A belt turns the outermost of three concentric shafts in a robot's arm, and this is the driven pulley; 800 a year. Measure forward from its rear face. The belt is HTD 8M, 560 mm long and 20 mm wide, and runs from 2 to 22 mm. The motor's pulley is 152 mm away, turns at the same speed and guides the belt's rear edge. The shaft is 38 mm across, eased to 37.93 mm inside the pulley, starts at 14 mm and has a 6 x 4 x 25 key, 2.5 mm deep, centred at 32 mm. It must slide about 1 mm as the arm warms. A 25 mm shaft passes through it. A 6010 bearing (50 mm bore) sits from 34 to 50 mm. From 0 to 10 mm a 61907 bearing (35 x 55 mm), which steadies the next pulley, needs a seat in this one. Peak torque is 21 N m, at 3,000 rpm and up to 55 °C.

Equal speed on 152 mm centres leaves 560 − 304 = 256 mm of belt for the two half turns, so the pulley has 32 teeth. I turn it from 7075-T6 bar, mill the teeth and broach the keyway. It is light, and hard enough for both bearing seats. Sharp tips would cut into the roots of the belt's teeth, so both edges of each tip are rounded at 0.8 mm, to suit the HTD 8M profile.

One 2 mm flange at the front is enough, because the motor's pulley guides the other edge. That pulley's flange ends at 2 mm. With this one at 22 mm, the two would stand just 20 mm apart, and the belt would have no side play and rub on both. So the teeth run on to 24 mm and this flange stands from 24 to 26 mm, which gives the belt 2 mm of play.

Ahead of the teeth a 58 mm hub sets the distance to the 6010 bearing. A 50 mm journal then carries it, with 4.3 mm of metal over the keyway. The 38 mm bore is 37 mm long and clears the shaft by 0.07 mm, so the shaft can slide on its key.

The rear end is bored for the 61907. Aluminium grows away from a steel ring, by about 0.023 mm at 55 °C, so I bore the seat 0.024 mm under size and it stays just tight. A 48 mm relief ahead of it frees the bearing's inner ring.

CAD program (FreeCAD, mm):

```python
"""Shaft 4 pulley."""

import math
import FreeCAD as App
import Part
from FreeCAD import Vector

ARM_REAR = -250
REAR_WALL = 20
BULKHEAD_X = -168
BEARINGS = {"61907": (35, 55, 10), "6010": (50, 80, 16)}
SHAFT_4 = (38, 30.1)  # outside and bore
PRESS = 0.012
LONG_KEY = (6, 4, 2.5, 25)
BELT_PITCH = 8
PULLEY_WIDTH = 24
PULLEY_FLANGE = 2
PULLEY_4_WIDTH = PULLEY_WIDTH + 2  # gives the belt 2 mm of side play between this flange and the motor pulley's
GROOVE_D = 5.56
GROOVE_DEPTH = 3.4
TIP_R = 0.8  # on both edges of each tooth's tip
REAR_TEETH = 32
PULLEY_4_X = ARM_REAR + REAR_WALL + 28
JOURNAL_4 = (BULKHEAD_X - PULLEY_4_X, BULKHEAD_X - PULLEY_4_X + BEARINGS["6010"][2])


def stepped(*steps, chamfer=0.5, hole=False):
    """(radius, height) along a shaft or a bore from steps (diameter, from, to), with its edges chamfered."""
    points, way = [], 1 if hole else -1
    for k, (d, low, high) in enumerate(steps):
        for z, inward, other in ((low, 1, k - 1), (high, -1, k + 1)):
            exposed = not 0 <= other < len(steps) or (steps[other][0] - d) * way > 2 * chamfer
            points += [(d / 2 + way * chamfer, z), (d / 2, z + inward * chamfer)][::inward] if exposed else [(d / 2, z)]
    return points


def round_section(outside, inside):
    points = [Vector(r, 0, z) for r, z in outside + inside[::-1]]
    return Part.Face(Part.makePolygon(points + points[:1]))


def tip_d(teeth):
    return round(teeth * BELT_PITCH / math.pi - 1.37, 2)


def groove(teeth):
    """The cut between two teeth, toward +X. It rounds their tips, and runs out 0.01 above them so that it cuts cleanly."""
    groove_r = tip_d(teeth) / 2 - GROOVE_DEPTH + GROOVE_D / 2
    r, bottom, reach = GROOVE_D / 2, Vector(groove_r, 0, 0), tip_d(teeth) / 2 + 0.01 - TIP_R
    x = (reach ** 2 + groove_r ** 2 - (r + TIP_R) ** 2) / (2 * groove_r)
    middle = Vector(x, math.sqrt(reach ** 2 - x ** 2), 0)  # of a tip's rounding, which touches the groove's own round
    inward, outward = (bottom - middle).normalize(), Vector(middle).normalize()
    one = [middle + way * TIP_R for way in (inward, (inward + outward).normalize(), outward)]
    one.append(one[-1] + Vector(4, 0, 0))
    other = [Vector(p.x, -p.y, 0) for p in one]
    edges = [
        Part.Arc(other[0], bottom - Vector(r, 0, 0), one[0]),
        Part.Arc(one[0], one[1], one[2]),
        Part.LineSegment(one[2], one[3]),
        Part.LineSegment(one[3], other[3]),
        Part.LineSegment(other[3], other[2]),
        Part.Arc(other[2], other[1], other[0]),
    ]
    face = Part.Face(Part.Wire([e.toShape() for e in edges]))
    face.translate(Vector(0, 0, -1))
    return face


# The teeth start at z = 0, then comes the flange, then the hub
d, face_width = tip_d(REAR_TEETH), PULLEY_4_WIDTH - PULLEY_FLANGE
outside = stepped(
    (d, 0, face_width),
    (d + 6, face_width, PULLEY_4_WIDTH),
    (58, PULLEY_4_WIDTH, JOURNAL_4[0]),
    (BEARINGS["6010"][0] + PRESS, *JOURNAL_4),
    chamfer=0.4)
inside = stepped(
    (BEARINGS["61907"][1] - 2 * PRESS, 0, 10),
    (48, 10, 11),
    (33, 11, 13),
    (SHAFT_4[0], 13, JOURNAL_4[1]),
    hole=True, chamfer=0.4)
part = round_section(outside, inside).revolve(Vector(0, 0, 0), Vector(0, 0, 1), 360)

cutter = groove(REAR_TEETH).extrude(Vector(0, 0, face_width + 1))
part = part.cut([cutter.rotated(Vector(0, 0, 0), Vector(0, 0, 1), k * 360 / REAR_TEETH) for k in range(REAR_TEETH)])

# The keyway's width, and how far from the axis it ends
width, height, depth = LONG_KEY[:3]
reach = round(SHAFT_4[0] / 2 + height - depth + 0.2, 1)
part = part.cut(Part.makeBox(reach, width, 80, Vector(0, -width / 2, -20)))

result = part.removeSplitter()
Part.show(result)
```
